A palletizing robot's elbow pin sits in a counterbore of the aluminium forearm, and this part closes that counterbore against flour dust and splashes (IP54, 0 to 45 °C). Taking the boss's outer face as datum, the counterbore is 154 mm in diameter and 22 mm deep, in a round boss 174 mm across. Inside are the pin's flange, 150 mm across, and six M10 screw heads on a 122 mm circle, whose tops come level with the datum. It carries no load, is removed only when the pivot is serviced, and 150 are needed a year.

The closure needs to stay put without screws of its own, so it is pressed in. A 6 mm spigot is turned to 154.08 mm, 0.08 mm over the bore. Aluminium 6061-T6 expands with the forearm; a steel cap would lose about 0.04 mm of that grip between 20 and 45 °C.

The screw heads reach the boss face, so a flat disc would rest on them. The cap is hollowed to 148 mm diameter and 7 mm deep from the spigot's end, which clears the heads by 1 mm and leaves a 6 mm roof. The heads reach only 138 mm across, so they also clear the 3 mm spigot wall.

The rim is 174 mm across, flush with the boss, and 7 mm thick. It seats on the face and sets the depth. The cap is turned from bar, hollow side first, then painted with the spigot and the rim's seat masked: a coat 0.05 mm thick would add 0.1 mm to the press.

CAD program (FreeCAD, mm):

```python
"""Elbow cap."""

import FreeCAD as App
import Part
from FreeCAD import Vector

LARGE_FLANGE = 150  # taper roller bearing 32016
CAP_THICK, CAP_SPIGOT, CAP_ROOM = 7, 6, 4
PRESS = 0.08
ELBOW_R = 87


def turned(profile):
    """A solid of revolution about z, from corners (radius, z)."""
    points = [Vector(r, 0, z) for r, z in profile]
    face = Part.Face(Part.makePolygon(points + points[:1]))
    return face.revolve(Vector(0, 0, 0), Vector(0, 0, 1), 360)


def cap(flange, radius, chamfer=0.8):
    """A plain cap that is pressed into a pin's counterbore."""
    spigot = flange + CAP_ROOM
    r_out, r_in = (spigot + PRESS) / 2, (spigot - 6) / 2
    outside = [
        (r_out - chamfer, -CAP_SPIGOT),
        (r_out, -CAP_SPIGOT + chamfer),
        (r_out, 0),
        (radius - chamfer, 0),
        (radius, chamfer),
        (radius, CAP_THICK - chamfer),
        (radius - chamfer, CAP_THICK),
    ]
    bore = [
        (r_in + chamfer, -CAP_SPIGOT),
        (r_in, -CAP_SPIGOT + chamfer),
        (r_in, 1),
        (0, 1),
        (0, CAP_THICK),
    ]
    return turned(outside + bore[::-1])


result = cap(LARGE_FLANGE, ELBOW_R)
Part.show(result)
```
